Design the floor, rear wall and mounts of a vehicle radio accessory that hangs in a U bracket, cheeks 140 mm apart, on M4 screws at y -23 and 24.5, z 19.5 (mm from the underside's centre, y rearward); the plastic cabinet between the cheeks is 138 wide. Cabinet posts stand on the floor at x ±56.5, y -37 and 33, with 3 mm countersunk screws from below, and the cabinet leaves slots at x ±63.1 to ±65.9, up to z 32.7, for the sides; outside these its skirts are open for the mounts from y -36 to 38.5, up to z 29.3, with upper corners of radius 7. Through the rear wall, inner face y 43.5, pass three D-subs at x -35, 0 and 35, z 30.15 (shells 18.7 x 9.2, jack posts 4.8 across flats, 25 apart), a 21 x 13 connector (latch cutout 26.4 x 6.4) at x -30, z 13, and a flatted 6.35 jack at x 13, z 12. It carries 100 N, and 186 N down from one D-sub's posts; 3,000 a year.

Bracket screws and connector knocks call for steel: 1.5 mm galvanised sheet, punched and embossed on a turret, folded at one 1.5 mm radius and painted. That needs no dedicated press tool at 3,000 a year.

The side flanges stand 131 mm apart outside. Four bosses 4 mm high bring the mounting faces to 139 mm, so the bracket clamps on steel and not on the 138 mm cabinet. M4 cut in the sheet would have only 2.1 turns, so each boss has a 5.4 mm hole for a self-clinching nut, which sits inside the hollow.

Each D-sub opening joins a 21 x 12 mm window for the shell to a 32 x 6 mm slot. The slot lets the jack posts float by about 0.5 mm, then catches them in a knock. The jack's hole has a flat against turning, and the floor is countersunk so the screw heads lie flush.

The part in CadQuery (millimetres):

```python
"""Chassis."""

import math

import cadquery as cq

POSTS = [(x, y) for x in (-56.5, 56.5) for y in (-37, 33)]
SHEET, BEND_R = 1.5, 1.5
FLANGE_X, FLANGE_Y, FLANGE_TOP, FLANGE_R = 65.5, (-35.5, 39), 32, 6
MOUNT_Y, MOUNT_Z, MOUNT_D, MOUNT_H = (-23, 24.5), 19.5, 11, 4
MOUNT_R, MOUNT_HOLE = 3, 5.4
MOUNTS = [
    cq.Location(cq.Plane((side * FLANGE_X, y, MOUNT_Z), (0, 1, 0), (side, 0, 0)))
    for side in (-1, 1)
    for y in MOUNT_Y
]
FLOOR_X, FLOOR_FRONT = 62.5, -43.6
REAR_X, REAR_Y, REAR_TOP, EDGE_R = 58.5, 43.5, 42.5, 2  # REAR_Y is the rear wall's inner face
SINK_D, SINK_HOLE = 6, 3.8
DSUB_SLOT, DSUB_WINDOW = (32, 6), (21, 12)  # the D-subs are screwed to the roof; the slots catch their jack posts in a knock
RADIO_X = -30
RADIO_Z = 13
RADIO_W = 21
RADIO_H = 13
WING_W = 6
RADIO_CUTOUT, WING_CUTOUT, RADIO_R = (RADIO_W + 0.4, RADIO_H + 0.4), (RADIO_W + 5.4, WING_W + 0.4), 0.75
JACK_X = 13
JACK_Z = 12
JACK_HOLE = 6.5
JACK_FLAT = 2.75
BOARD_T = 1.6
BOARD_TOP = 38
BOARD_Z = BOARD_TOP - BOARD_T  # the parts' side, which faces down
DSUB_H = 12.5
DSUB_PITCH = 35
DSUB_Z = BOARD_Z - DSUB_H / 2
PLUG_X = (-DSUB_PITCH, 0)
SOCKET_X = DSUB_PITCH
DSUB_X = (*PLUG_X, SOCKET_X)


def flatted(workplane, d, flat):
    """A circle with a flat toward +y, against turning."""
    half = math.sqrt((d / 2) ** 2 - flat**2)
    return workplane.moveTo(-half, flat).threePointArc((0, -d / 2), (half, flat)).close()


def mount_boss():
    """An emboss with the hole for a self-clinching nut."""
    hole, top, foot = MOUNT_HOLE / 2, MOUNT_D / 2, MOUNT_D / 2 + MOUNT_H
    return (
        cq.Workplane("XZ")
        .polyline([(hole, MOUNT_H - SHEET), (top, MOUNT_H - SHEET), (foot, -SHEET), (foot, 0), (top, MOUNT_H), (hole, MOUNT_H)])
        .close()
        .revolve(360, (0, 0, 0), (0, 1, 0))
        .edges(">Z")
        .edges(cq.selectors.RadiusNthSelector(-1))
        .fillet(MOUNT_R)
    )


outer = BEND_R + SHEET
flange_length = FLANGE_Y[1] - FLANGE_Y[0]

# floor and side flanges
inside = (
    cq.Workplane(origin=(0, FLANGE_Y[0], SHEET))
    .box(2 * (FLANGE_X - SHEET), flange_length, FLANGE_TOP, centered=(True, False, False))
    .edges("|Y and <Z")
    .fillet(BEND_R)
)
chassis = (
    cq.Workplane(origin=(0, FLANGE_Y[0], 0))
    .box(2 * FLANGE_X, flange_length, FLANGE_TOP, centered=(True, False, False))
    .edges("|Y and <Z")
    .fillet(outer)
    .cut(inside)
    .edges("|X and >Z")
    .fillet(FLANGE_R)
)
floor = (
    cq.Workplane(origin=(0, FLOOR_FRONT, 0))
    .box(2 * FLOOR_X, -FLOOR_FRONT, SHEET, centered=(True, False, False))
    .edges("|Z and <Y")
    .fillet(EDGE_R)
)

# rear wall
wall = (
    cq.Workplane("YZ")
    .polyline([(0, 0), (REAR_Y + SHEET, 0), (REAR_Y + SHEET, REAR_TOP), (REAR_Y, REAR_TOP), (REAR_Y, SHEET), (0, SHEET)])
    .close()
    .extrude(REAR_X, both=True)
    .edges("|X and >Y and <Z")
    .fillet(outer)
    .edges(cq.selectors.NearestToPointSelector((0, REAR_Y, SHEET)))
    .fillet(BEND_R)
    .edges("|Y and >Z")
    .fillet(EDGE_R)
)
chassis = chassis.union(floor).union(wall)

rear = cq.Workplane("XZ", origin=(0, REAR_Y, 0))
dsubs = [(x, DSUB_Z) for x in DSUB_X]
chassis = (
    chassis.cut(rear.pushPoints(dsubs).slot2D(*DSUB_SLOT).extrude(-SHEET))
    .cut(rear.pushPoints(dsubs).rect(*DSUB_WINDOW).extrude(-SHEET).edges("|Y").fillet(EDGE_R))
    .cut(rear.center(RADIO_X, RADIO_Z).rect(*RADIO_CUTOUT).extrude(-SHEET).edges("|Y").fillet(RADIO_R))
    .cut(rear.center(RADIO_X, RADIO_Z).rect(*WING_CUTOUT).extrude(-SHEET).edges("|Y").fillet(RADIO_R))
    .cut(flatted(rear.center(JACK_X, JACK_Z), JACK_HOLE, JACK_FLAT).extrude(-SHEET))
)

opening = cq.Workplane().circle(MOUNT_D / 2 + MOUNT_H).extrude(-SHEET).val()
boss = mount_boss().val()
for mount in MOUNTS:
    chassis = chassis.cut(cq.Workplane(obj=opening.moved(mount))).union(cq.Workplane(obj=boss.moved(mount)))

underside = cq.Workplane(cq.Plane((0, 0, 0), (1, 0, 0), (0, 0, -1)))  # its y runs toward -y
chassis = (
    chassis.copyWorkplane(underside)
    .pushPoints([(x, -y) for x, y in POSTS])
    .cskHole(SINK_HOLE, SINK_D, 90)
)

result = chassis
```
